Two drive wheels of a small floor robot turn together, driven by one bevel pinion between them. Design the shaft that joins the three; 200,000 a year.

Distances are from the middle, along the shaft.

- Wheels: PP, blind bores of 2.94 mm from 14 to 22.5 on both sides. Tyre middles at 19.
- Pinion: PA6, bore 3.44 mm, from 6.8 to 11.1 on one side. It must stop exactly at 6.8 and is fitted over that end of the shaft.
- Bearings: plain greased plastic holes, 3.15 mm, from 11.2 to 13.7 on both sides. They are split along the shaft's centreline, and the shaft is laid in with pinion and wheels already on it.
- A gear's nose passes 2.3 mm above the shaft's centreline at the middle.
- Load: up to 5 N on one wheel; 0.1 N m at stall; 133 rpm.
- Nothing may slip or need gluing. Indoor dust, occasional damp.

Strength is not the problem at 3 mm. Five newtons at 6.6 mm from the bearing's middle gives 33 N mm, or 12 MPa in bending. At stall the pinion's tooth force of 25 N adds some 30 MPa, and the torque 19 MPa in shear, or 23 MPa at the bottom of the wheels' knurls, where 2.8 mm is left. Grip and position decide the shape.

The shaft is 45 mm long, so each end reaches the floor of its wheel's bore and sets the track. For the pinion there is a seat 3.5 mm across, thicker than the ends, so the pinion slides freely over the wheel's end before it grips. The seat tapers back to 3 mm at 10.9, before the bearing begins. A collar, 4.6 mm across and 0.8 mm thick, stops the pinion at 6.8. The ends are chamfered to enter the bores.

Cold heading upsets seat and collar from 3 mm wire without cutting chips, which suits the quantity. Knurls rolled under the wheels and pinion carry the torque, since a smooth shaft would have only 0.06 mm of interference in plastic that creeps. They are straight, of 0.5 mm pitch and 0.15 mm deep: 3.1 mm over the crests from 14.5 to 22 on both sides, and 3.6 mm from 7.2 to 10.2 on the pinion's seat. The crests bite 0.08 mm into each bore. At stall the 22 in the pinion press on its plastic with some 11 MPa, which PA6 bears. The pinion's bore still passes the wheel's knurl with 0.34 mm to spare. Nickel plating keeps off rust.

CAD program (build123d, mm):

```python
"""Axle, with a thicker seat and a collar for the pinion. It runs along z from the end far from the pinion, so the brief's middle is at z = 22.5"""

import math
from build123d import *

COLLAR_T = 0.8
WHEEL_W = 10
TRACK = 38
AXLE_L = TRACK + WHEEL_W - 3
SHAFT_D = 3
CHEEK = 11.2
PINION_TOE, PINION_SEAT_D, COLLAR_D = 6.8, 3.5, 4.6
KNURL_PITCH, KNURL_RISE, KNURL_DEPTH = 0.5, 0.05, 0.15  # rolling raises the crests above the shaft; the depth is from crest to root
KNURLS = ((SHAFT_D, -22, -14.5), (PINION_SEAT_D, 7.2, 10.2), (SHAFT_D, 14.5, 22))  # diameter before rolling, and both ends from the middle
UP = (Align.CENTER, Align.CENTER, Align.MIN)


def outline(*corners):
    """A flat sketch through corners (u, v), or (u, v, radius) where it is rounded."""
    with BuildSketch() as sketch:
        turn = sum(a[0] * b[1] - b[0] * a[1] for a, b in zip(corners, corners[1:] + corners[:1]))
        Polygon(*[c[:2] for c in (corners if turn > 0 else corners[::-1])], align=None)
        for u, v, radius in (c for c in corners if len(c) == 3):
            fillet(sketch.vertices().sort_by_distance((u, v, 0))[0], radius)
    return sketch.sketch


def section(*corners):
    """Half of a round piece's section, through corners (r, z)."""
    return Plane.XZ * outline(*corners)


def band(d, z0, z1):
    """A cylinder of diameter d from height z0 up to z1."""
    return Solid.make_cylinder(d / 2, z1 - z0, Plane.XY.offset(z0))


def plain_shaft(d, length):
    with BuildPart() as shaft:
        Cylinder(d / 2, length, align=UP)
        chamfer(shaft.edges().filter_by(GeomType.CIRCLE), d / 10)
    return shaft.part


def knurl_groove(d, z0, z1):
    """One 90 degree groove of a straight knurl, rolled on diameter d."""
    root, over = d / 2 + KNURL_RISE - KNURL_DEPTH, KNURL_DEPTH + 0.1
    with BuildPart() as groove:
        extrude(Plane.XY.offset(z0) * outline((root, 0), (root + over, -over), (root + over, over)), z1 - z0)
    return groove.part


collar, end = AXLE_L / 2 + PINION_TOE, AXLE_L / 2 + CHEEK - 0.3
with BuildPart() as shaft:
    add(plain_shaft(SHAFT_D, AXLE_L))
    add(band(COLLAR_D, collar - COLLAR_T, collar))
    revolve(section((0, collar), (PINION_SEAT_D / 2, collar), (PINION_SEAT_D / 2, end - 0.5), (SHAFT_D / 2, end), (0, end)), Axis.Z)
    # Knurls under the wheels and pinion
    for d, start, stop in KNURLS:
        add(band(d + 2 * KNURL_RISE, AXLE_L / 2 + start, AXLE_L / 2 + stop))
        with PolarLocations(0, round(math.pi * d / KNURL_PITCH)):
            add(knurl_groove(d, AXLE_L / 2 + start, AXLE_L / 2 + stop), mode=Mode.SUBTRACT)

result = shaft.part
```
